The robot's two largest servo motors each drive a reducer through one pair of spur gears. This is the pinion on the motor's shaft; we need 240 a year.

It meshes with a gear of 96 teeth, module 2.5, 20° pressure angle, at 150 mm centres, with 0.15 mm backlash. Measured from the shaft's shoulder, that gear's teeth lie from 3 to 28 mm. The shaft is 32 across and ends at 29.5. Its key is 10 wide and 25 long with round ends, and stands 3 mm out. An M12 end screw with a washer 37 across and 3 thick must clamp the pinion against the shoulder, which is 40 across.

The motor gives 28.4 N m steadily and about 75 at peak, at up to 3,800 rpm and in both directions. The gears run in grease in a closed case.

Centres of 150 and module 2.5 leave 2 × 150 / 2.5 − 96 = 24 teeth. At peak the tooth force is 75 / 0.030 = 2.5 kN. Over 25 mm of face that is 40 MPa, or about 118 MPa at the tooth's root with a form factor of 0.34. The pitch line runs at 12 m/s and reverses all day, so wear matters more than bending. I choose 16MnCr5: turned, hobbed, case-hardened and ground.

The pinion is 30 long. It overlaps the mating teeth at both ends, and stands 0.5 past the shaft's end, so the washer clamps the pinion and not the shaft.

The keyway is 10 wide and 3.3 deep, which leaves 0.3 over the key. About 7 mm of steel remains between it and the tooth roots. The key's flank sees 75 / 0.016 = 4.7 kN on 15 × 3 mm, 104 MPa.

The part in CadQuery (millimetres):

```python
"""Large motor pinion. The shaft's shoulder is at z = 146, and the washer lies on the end at z = 116."""

import math
import cadquery as cq

LEAD_IN = 0.5
BACKLASH = 0.15
KEY_WIDTH, KEY_DEPTH = 10, 3.3  # DIN 6885: width, depth in hub

MODULE = 2.5
TEETH = 24
PINION_Z = (116, 146)
SHAFT_R = 16


def polar(r, angle):
    return (r * math.cos(math.radians(angle)), r * math.sin(math.radians(angle)))


def involute(teeth, module, r, thinner):
    """Half the angle that a 20 degree tooth takes at radius r."""
    pressure = math.radians(20)
    base = teeth * module / 2 * math.cos(pressure)
    roll = math.acos(min(1, base / r))
    return math.degrees((math.pi * module / 2 - thinner) / (teeth * module) + math.tan(pressure) - pressure - math.tan(roll) + roll)


def gear_outline(plane, teeth, module, addendum, dedendum, thinner):
    """A spur gear with a tooth on +x."""
    pitch_r = teeth * module / 2
    root, tip = pitch_r - dedendum * module, pitch_r + addendum * module
    start = max(root, pitch_r * math.cos(math.radians(20)))
    middle = (start + tip) / 2
    foot, waist, crest = (involute(teeth, module, r, thinner) for r in (start, middle, tip))
    step = 360 / teeth

    outline = plane.moveTo(*polar(root, -foot))
    for k in range(teeth):
        at = k * step
        if start > root:
            outline = outline.lineTo(*polar(start, at - foot))
        outline = (
            outline
            .threePointArc(polar(middle, at - waist), polar(tip, at - crest))
            .threePointArc(polar(tip, at), polar(tip, at + crest))
            .threePointArc(polar(middle, at + waist), polar(start, at + foot))
        )
        if start > root:
            outline = outline.lineTo(*polar(root, at + foot))
        outline = outline.threePointArc(polar(root, at + step / 2), polar(root, at + step - foot))
    return outline.close()


def tip_r(teeth, module):
    return module * (teeth / 2 + 1)


z0, z1 = PINION_Z
end = cq.Workplane("XY", origin=(0, 0, z0))

blank = (
    end.circle(tip_r(TEETH, MODULE)).circle(SHAFT_R).extrude(z1 - z0)
    .edges("%CIRCLE").chamfer(LEAD_IN)
)

# each of two mates gives half the backlash
toothing = gear_outline(
    cq.Workplane("XY", origin=(0, 0, z0)), TEETH, MODULE, 1.1, 1.25, BACKLASH / 2
).extrude(z1 - z0)

keyway = cq.Workplane("XY", origin=(0, 0, z0)).box(
    SHAFT_R + KEY_DEPTH, KEY_WIDTH, z1 - z0, centered=(False, True, False)
)

result = blank.intersect(toothing).cut(keyway)
```
